These sheets stack up to the 180 mm iron core of an eight-pole servo motor. We need 1,080,000 a year.
1. The stack is shrunk into an aluminium housing that is made for a 170 mm outside diameter.
2. A rotor 91.8 mm across turns inside it.
3. The winding has 48 coil sides, each of 56 enamelled wires of 1.0 mm, drawn in from the bore a few at a time. Each side lies in a 0.25 mm liner.
4. The magnets put about 0.95 T across the gap and 4.2 mWb through each pole.
5. A 4 mm dowel in the housing's bottom wall reaches 1.8 mm inside the 170 mm circle and sets the stack's angle.
6. The field reaches 307 Hz at top speed.

At a million a year, this is a progressive-die stamping. Sheets of 0.5 mm make the stack from 360 pieces; thinner steel would lose less at 307 Hz but take more strokes.

The bore is 93 mm, which leaves 0.6 mm round the rotor. Teeth are 3.4 mm wide with parallel sides. The tooth pitch at the bore is 6.1 mm, so 0.95 T in the gap becomes 1.7 T in the tooth, about as far as the steel should go. Behind the slots 11 mm of yoke carries half a pole's flux at some 1.05 T.

Each slot has about 116 mm², of which the copper takes 44. Its mouth is 1.8 mm, wide enough for single wires and narrow enough to keep the gap even. A notch 4.1 wide and 2 deep runs over the dowel and also lines up the sheets.

CAD program (CadQuery, mm):

```python
"""Stator sheet."""

from math import cos, radians, sin, tan
import cadquery as cq

LEAD = 0.5  # radius in the notch's corners
DOWEL_D = 4
SHEET_T = 0.5
STATOR_D, STATOR_BORE = 170, 93
SLOTS, TOOTH_W, SLOT_MOUTH, SLOT_NECK_R, SLOT_FOOT_R = 48, 3.4, 1.8, 47.5, 71
SLOT_ANGLE = 360 / SLOTS
INDEX_NOTCH_W, INDEX_NOTCH_DEPTH = DOWEL_D + 0.1, 2  # lines the sheets up, and runs over the housing's dowel


def polar(radius, angle):
    return radius * cos(radians(angle)), radius * sin(radians(angle))


def slope(angle):
    return tan(radians(angle))


def slot_radius(at):
    """Of the circle that touches both flanks of a slot, that far from the axis."""
    return at * sin(radians(SLOT_ANGLE / 2)) - TOOTH_W / 2


def slot_side(start):
    """Where a slot's flank begins, where it meets the round foot, and that foot's radius."""
    half = SLOT_ANGLE / 2
    foot = slot_radius(SLOT_FOOT_R)
    x, y = polar(foot, 90 + half)
    return (start, y - (SLOT_FOOT_R + x - start) * slope(half)), (SLOT_FOOT_R + x, y), foot


def slot_cutter(start):
    """A slot between parallel teeth, with its mouth, on the X axis."""
    (x0, y0), (x1, y1), foot = slot_side(start)
    mouth_x, mouth_y = STATOR_BORE / 2 - 2, SLOT_MOUTH / 2
    return (
        cq.Workplane("XY")
        .moveTo(x1, y1)
        .lineTo(x0, y0)
        .lineTo(x0, mouth_y)
        .lineTo(mouth_x, mouth_y)
        .lineTo(mouth_x, -mouth_y)
        .lineTo(x0, -mouth_y)
        .lineTo(x0, -y0)
        .lineTo(x1, -y1)
        .threePointArc((SLOT_FOOT_R + foot, 0), (x1, y1))
        .close()
        .extrude(SHEET_T)
    )


slot = slot_cutter(SLOT_NECK_R).val()
slots = (
    cq.Workplane("XY")
    .polarArray(0, SLOT_ANGLE / 2, 360, SLOTS)
    .eachpoint(lambda loc: slot.moved(loc), True)
)

index_notch = (
    cq.Workplane("XY")
    .center(0, -STATOR_D / 2)
    .rect(INDEX_NOTCH_W, 2 * INDEX_NOTCH_DEPTH)
    .extrude(SHEET_T)
    .edges("|Z")
    .fillet(LEAD)
)

sheet = (
    cq.Workplane("XY")
    .circle(STATOR_D / 2)
    .circle(STATOR_BORE / 2)
    .extrude(SHEET_T)
    .cut(slots)
    .cut(index_notch)
)

result = sheet
```
